Above the piston seal of a pipette sits a return spring. This part keeps the two apart: it closes the seal's groove and carries the spring. Datum: the floor of the recess in the tip cone; heights in mm.

- Recess above the floor: Ø9.5.
- Seal groove below: Ø5.05, its bottom at −3.2. Its mouth widens from −1.2 to Ø6.25 at 0.
- O-ring: silicone, 2.4 × 1.5. It needs a groove exactly 1.7 high and must carry no spring load.
- Piston: Ø2.5, polished, slides 13.45 through the part and is threaded in from above.
- Spring: Ø7.4 inside, Ø9 outside, 2.9 to 7.7 N. It needs centring.
- The piston's head comes down to +19.8.
- Comes out for cleaning; steam at 121 °C.
- 30,000 a year.

The height of the groove must not depend on the spring, so the part lands on the recess floor with a flange, Ø9.3 × 2.3 mm. The spring's 7.7 N goes through about 29 mm² there, 0.3 MPa, and none reaches the ring.

A nose 1.5 mm long ends at −1.5 and leaves the ring its 1.7 mm. It enters the groove by 0.3 mm with 0.1 mm a side, a small gap for the rubber to face.

The bore is Ø2.7, 0.1 mm a side round the piston, and flares at the top to lead the piston in. Above the flange a spigot 4 mm high, Ø7.1 narrowing to Ø6.5, centres the spring.

PVDF is chosen for the steam and for running against polished steel. The piece is a small precision moulding, parted at the flange and gated on the spigot's free end, away from the faces that set the groove.

The model, in CadQuery:

```python
"""Seal bush."""

import cadquery as cq

bush_t = 2.3
nose_h = 1.5
guide_d = 7.1
piston_d = 2.5
gland_d = 5.05
recess_d = 9.5

bore, r, nose = piston_d / 2 + 0.1, recess_d / 2 - 0.1, gland_d / 2 - 0.1
bush = (
    cq.Workplane("XZ")
    .polyline([
        (bore, -nose_h),
        (nose, -nose_h),
        (nose + 0.1, 0),
        (r - 0.3, 0),
        (r, 0.3),
        (r, bush_t),
        (guide_d / 2, bush_t),
        (guide_d / 2 - 0.3, bush_t + 4),
        (bore + 0.5, bush_t + 4),
        (bore + 0.06, bush_t + 3.3),
    ])
    .close()
    .revolve(360, (0, 0, 0), (0, 1, 0))
)

# roots of the nose and of the guide
roots = (nose + 0.1, guide_d / 2)
bush = (
    bush.edges("%CIRCLE")
    .filter(lambda e: any(abs(e.radius() - root) < 1e-3 for root in roots))
    .fillet(0.2)
)

result = bush
```
